We need something at each end of a ball screw's nut to keep coarse chips out and most of the grease in, without adding drag. One design should serve both ends, so 6,000 a year.

It sits in a recess 51 mm across and 5.5 mm deep, against the floor, whose corner has a 0.5 mm radius. The shaft through it is 40 mm, with a right-hand groove, lead 10, cut for 6.35 mm balls on a 41.6 mm circle: two arcs of 3.37 mm radius, 35.1 mm across at the root, edges rounded 0.6.

Take the part's mid-plane as datum and call the point where the groove crosses it 0°. Seen from outside the nut, counterclockwise, two screws with 2 mm dog points, 1.5 long, come in radially at 36° and 216°. They must stop it turning and hold it against about 45 N of grease pressure. The shaft turns at up to 1,500 rpm.

No added drag means no contact, so this is a gap wiper: a ring whose bore and ridge both stay 0.25 mm off the shaft. The ridge follows the groove and closes most of the opening that a plain ring would leave there. Its blunt ends push chips along the groove.

It is moulded in acetal, which won't score the track if it does touch. The ridge covers 0.7 of a turn. With less than a full turn, two mould halves can meet along its top and part without unscrewing.

The ring is 50.8 mm across, for 0.2 mm of play in the recess, and 4 mm thick, so it lies 1.5 mm below the nut's face. A 0.5 mm chamfer on the inner side clears the recess's corner radius. Two holes, 2.2 mm across and 2 mm deep, are drilled in the rim after moulding and take the dog points with room at their tips. A right-hand groove looks the same from either end, so one part fits both.

The part in CadQuery (millimetres):

```python
"""Wiper."""

from math import atan, degrees, pi, radians, sin
import cadquery as cq

SCREW_D = 40
LEAD = 10
BALL_D = 6.35
BALL_CIRCLE_R = 20.8
ARCH_R = 0.53 * BALL_D
CONTACT_ANGLE = 45
ARCH_OFFSET = (ARCH_R - BALL_D / 2) * sin(radians(CONTACT_ANGLE))
LEAD_ANGLE = degrees(atan(LEAD / (2 * pi * BALL_CIRCLE_R)))
CREST_R, CREST_OVERRUN = 0.6, 0.05  # the rounded edges that returning balls climb, and how far their arcs run past the crest
BARREL_D = 63
EDGE_BREAK = 0.5
TRACK_Z = 10  # depth from the nut's face at which the track crosses the nut's own 0°
RECESS_D = 51
RECESS_DEPTH = 5.5
WIPER_T, WIPER_GAP, WIPER_PLAY, RIDGE_TURNS = 4, 0.25, 0.2, 0.7
WIPER_D = RECESS_D - WIPER_PLAY
WIPER_Z = RECESS_DEPTH - WIPER_T / 2
WIPER_ANGLE = 360 * (WIPER_Z - TRACK_Z) / LEAD % 360  # where the track passes the wiper in the nut
DOG_HOLE_D = 2.2
DOG_HOLE_L = 2
SET_SCREW_ANGLES = (90, 270)  # in the nut, from its own 0°


def shaft_groove(gap=0):
    """The section of the shaft's groove with its rounded edges, less a gap all round; x points outward."""
    width = ARCH_R + CREST_R
    return (
        cq.Sketch()
        .push([(BALL_CIRCLE_R + ARCH_OFFSET, ARCH_OFFSET)])
        .circle(ARCH_R - gap)
        .reset()
        .push([(BALL_CIRCLE_R + ARCH_OFFSET, -ARCH_OFFSET)])
        .circle(ARCH_R - gap, mode="i")
        .reset()
        .push([(SCREW_D / 2 + CREST_OVERRUN + gap + width / 2, 0)])
        .rect(width, 2 * width)
        .reset()
        .clean()
        .vertices(cq.selectors.BoxSelector((SCREW_D / 2, -ARCH_R, -1), (BALL_CIRCLE_R, ARCH_R, 1)))
        .fillet(CREST_R + gap)
        .reset()
    )


def track(section, turns):
    """A groove of a part of a turn, from +x at z = 0."""
    path = cq.Wire.makeHelix(LEAD, turns * LEAD, BALL_CIRCLE_R)
    return (
        cq.Workplane("XZ")
        .transformed(rotate=(LEAD_ANGLE, 0, 0))
        .placeSketch(section)
        .sweep(path, isFrenet=True)
    )


ridge = (
    track(shaft_groove(WIPER_GAP), RIDGE_TURNS)
    .rotate((0, 0, 0), (0, 0, 1), -180 * RIDGE_TURNS)
    .translate((0, 0, -LEAD * RIDGE_TURNS / 2))
)

wiper = (
    cq.Workplane("XY")
    .circle(WIPER_D / 2)
    .extrude(WIPER_T / 2, both=True)
    .faces("<Z")
    .edges()
    .chamfer(EDGE_BREAK)
    .faces(">Z")
    .workplane(origin=(0, 0, 0))
    .hole(SCREW_D + 2 * WIPER_GAP)
    .union(ridge)  # its blunt ends push chips along the groove
    .intersect(cq.Workplane("XY").box(BARREL_D, BARREL_D, WIPER_T))
)

dog_hole = (
    cq.Workplane("YZ", origin=(WIPER_D / 2 - DOG_HOLE_L, 0, 0))
    .circle(DOG_HOLE_D / 2)
    .extrude(2 * DOG_HOLE_L)
)
for a in SET_SCREW_ANGLES:
    # this wiper sits upside down in the nut, so its angles run backwards
    wiper = wiper.cut(dog_hole.rotate((0, 0, 0), (0, 0, 1), WIPER_ANGLE - a))

result = wiper
```
